As a crimping tool wears, this pivot must move a jaw's tail outward, by at least 0.3 mm in all, over four repeatable settings. It crosses a handle with two 2.5 mm walls, 10 mm apart inside. Taking the 8 mm round hole in the rear wall as datum, the front wall has an octagonal hole 10.15 mm across flats, centred 0.075 mm outward. Four marks stand 45° apart in line with its corners; the first is 56° clockwise from outward, seen from the front, and the rest follow clockwise. The tail is 9 mm thick with a 9 mm bore, turns freely, and pushes inward with 13.7 kN. The pin goes in from the front, and the plumber resets it on site with a spanner. Make 20,000 a year.

I let the pin's ends sit on one axis and put the journal between them 0.2 mm off it. At the first mark the journal lies 0.18 mm inward; three steps of 45° carry it 0.37 mm outward. An octagonal head, 9.94 mm across flats, holds each setting without relying on friction, and a pointer line on it shows the mark.

From the front each step is smaller than the last: head, 8.97 mm journal, 7.94 mm stub, M6 thread. So the pin pushes straight in, and with the handles open, resetting needs only a slack nut and a push forward.

The stub ends 0.2 mm inside the rear wall's outer face. The nut therefore clamps the wall against the journal's shoulder and leaves the tail free. Half the load on 2.1 mm of full stub gives about 410 MPa of bearing pressure. The pin is 42CrMo4, cold headed, hardened to 38 HRC and ground on stub and journal.

CAD program (FreeCAD, mm):

```python
"""Eccentric pin. The origin is on the axis of the pin's ends, midway between the handle's walls; the front is toward +z. The pointer lies along x."""

import FreeCAD as App
import Part
from FreeCAD import Vector
from math import cos, radians, sin

PIVOT_D = 9
PLAY = 0.03  # comes off the ground journal
SHEET_PLAY = 0.4  # where sheet thickness or a fold sets the room
DIAL_SIDES = 8
FIRST_MARK = -56
DIAL_STEP = 360 / DIAL_SIDES
THROW, THROW_ANGLE = 0.2, 180 - DIAL_STEP / 2  # of the journal at the first mark
DIAL_AF, DIAL_PROUD = 10, 0.5
STUB_D, DIAL_PLAY = 8, 0.06  # on the loaded side head and rear stub have the same play, so that both walls share the load
MARK_W = 0.8
POINTER_DEPTH = 0.7
SHEET = 2.5
INSIDE = 10
WALL_Z = INSIDE / 2 + SHEET
THREAD_D = 6
PITCH = 1
THREAD_L = 10
LEAD_IN = 0.4
ROLLED_D = THREAD_D - 0.65 * PITCH
STUB_END = SHEET_PLAY / 2 - WALL_Z  # inside the rear wall, so that the dial's nut clamps the wall


def index(flats):
    """The dial's polygon, with a corner at the pointer."""
    r = flats / 2 / cos(radians(DIAL_STEP / 2))
    angles = [radians(i * DIAL_STEP) for i in range(DIAL_SIDES)]
    points = [Vector(r * cos(a), r * sin(a), INSIDE / 2) for a in angles]
    return Part.Face(Part.makePolygon(points + points[:1]))


def turned(profile):
    points = [Vector(r, 0, z) for r, z in profile]
    face = Part.Face(Part.makePolygon(points + points[:1]))
    return face.revolve(Vector(0, 0, 0), Vector(0, 0, 1), 360)


def threaded_end(shoulder):
    """Radius and height of an M6 end, from its tip to its shoulder."""
    tip, r = shoulder - THREAD_L, THREAD_D / 2
    return [(0, tip), (r - 0.6, tip), (r, tip + 0.6), (r, shoulder - PITCH), (ROLLED_D / 2, shoulder - PITCH), (ROLLED_D / 2, shoulder)]


def dial_crown():
    """Radius and height, from the corners of the dial's head over its chamfer to the middle."""
    corner, top = DIAL_AF / 2 / cos(radians(DIAL_STEP / 2)), WALL_Z + DIAL_PROUD
    return [(corner, INSIDE / 2), (corner, WALL_Z), (DIAL_AF / 2 - DIAL_PROUD, top), (0, top)]


r, top = (STUB_D - DIAL_PLAY) / 2, WALL_Z + DIAL_PROUD
end = turned([*threaded_end(STUB_END), (r - LEAD_IN / 2, STUB_END), (r, STUB_END + LEAD_IN / 2), (r, -INSIDE / 2), (0, -INSIDE / 2)])
crown = turned([(0, INSIDE / 2), *dial_crown()])
head = index(DIAL_AF - DIAL_PLAY).extrude(Vector(0, 0, top - INSIDE / 2)).common(crown)

angle = radians(THROW_ANGLE - FIRST_MARK)
journal = Part.makeCylinder(
    (PIVOT_D - PLAY) / 2,
    INSIDE,
    Vector(THROW * cos(angle), THROW * sin(angle), -INSIDE / 2),
)
pointer = Part.makeBox(
    DIAL_AF / 2,
    MARK_W,
    POINTER_DEPTH,
    Vector(-MARK_W / 2, -MARK_W / 2, top - POINTER_DEPTH),
)

result = head.fuse(journal).fuse(end).cut(pointer)
Part.show(result)
```
